A child starts a toy robot by pressing its belly. Design the piece that the finger meets. It should look like a red lamp lens. Heights are measured outward from the belly's face.

- A ring guides the button. Its bore is 14.4 mm across from height 5 mm to its rim at 9.5 mm.
- Behind height 5 mm the ring widens to 18 mm, and further in to 21 mm.
- The belly wall, 1.8 mm thick, has a hole on the same axis, 4.45 mm across at its narrowest.
- Behind the wall, the top of a push switch lies at −4 mm. It closes after 0.3 mm, at about 2 N.
- At rest the button must not touch the switch.
- It is put in from the front before the ring, and the ring must then keep it in.

The yearly need is 60,000.

SAN is clear, stiff and takes a red tint, so the button looks like a lens. It is moulded along its own axis.

The head is 14 mm across and level with the ring's rim, with a crown 0.5 mm higher for the finger to find. A flange 17 mm across and 1.3 mm thick lies behind the ring's shelf at height 5 mm and keeps the button in.

A central stem, about 4 mm across, passes the belly wall and ends at −3.5 mm. That leaves 0.5 mm to the switch, so moulding errors cannot hold it closed. With the switch's 0.3 mm, the full stroke is 0.8 mm. The price is a return spring, and a hard push that ends on the switch itself.

After a press the switch pushes the button back only 0.3 mm, and would leave it in touch for want of the last 0.5 mm. So a light coil spring lies round the stem, between the belly wall and the head, and brings the flange back to the ring's shelf. With 0.3 mm steel wire, 7 mm across, five working coils and 14 mm free length, it has 0.053 N/mm. In the 8.2 mm there it is pressed by 5.8 mm and gives about 0.3 N, against the button's weight of about 0.01 N. A press then takes about 2.4 N instead of 2 N. The spring is slipped over the stem before the button is put in, and the ring must be held down until it is fixed.

The head is hollow round the stem, with a skirt about 1.5 mm thick, so that its rim does not sink. A solid stem would be 4.2 mm thick where it meets a top of about 1.5 mm, and a dimple or bubble there shows in a clear lens. So the stem is a cross, with webs 0.9 mm thick at the head and 0.7 mm at the tip. Under the head the webs widen to 6 mm across, to centre the spring, which is 6.4 mm wide inside. Seven grooves across the top, 1.7 mm apart, give grip.

The part in CadQuery (millimetres):

```python
"""Button."""

import math
import cadquery as cq

BELLY_Y = 29
BUTTON_D = 14
BOARD_Y = 20
RING_H = 9.5
BUTTON_FLANGE = 5
TACT_H = 5
BUTTON_GAP = 0.5


def turned(profile):
    """A profile of (radius, height) revolved about the Z axis."""
    return cq.Workplane("XZ").polyline(profile).close().revolve(360, (0, 0, 0), (0, 1, 0))


def make_button():
    stem = BOARD_Y + TACT_H + BUTTON_GAP - BELLY_Y
    r, low = BUTTON_D / 2, BUTTON_FLANGE - 1.3
    # The outline of the stem's webs; under the head they widen, and centre the return spring
    core = turned([(0, stem), (1.7, stem), (2, stem + 0.3), (2.1, 5.2), (2.9, 6), (3, 9), (0, 9)])
    head = turned([(0, 8.3), (r - 1.6, 8.1), (r - 1.4, low), (r + 1.5, low), (r + 1.5, BUTTON_FLANGE),
                   (r, BUTTON_FLANGE), (r - 0.1, RING_H), (0, RING_H + 0.5)])
    part = head.edges("%CIRCLE").edges(">Z").fillet(0.5)

    for width, depth in ((8, 0.9), (0.9, 8)):
        web = cq.Workplane("XY", origin=(0, 0, 8.5)).rect(width, depth).extrude(stem - 1 - 8.5, taper=0.5)
        part = part.union(web.intersect(core))

    flutes = [(1.7 * k, math.sqrt((r - 1) ** 2 - (1.7 * k) ** 2)) for k in range(-3, 4)]
    depth = 11 - (RING_H - 0.15)
    flare = depth * math.tan(math.radians(20))
    for x, y in flutes:
        flute = (
            cq.Workplane("XY", origin=(x, 0, 11))
            .rect(0.4 + 2 * flare, 2 * (y + flare))
            .extrude(-depth, taper=20)
        )
        part = part.cut(flute)
    return part


result = make_button()
```
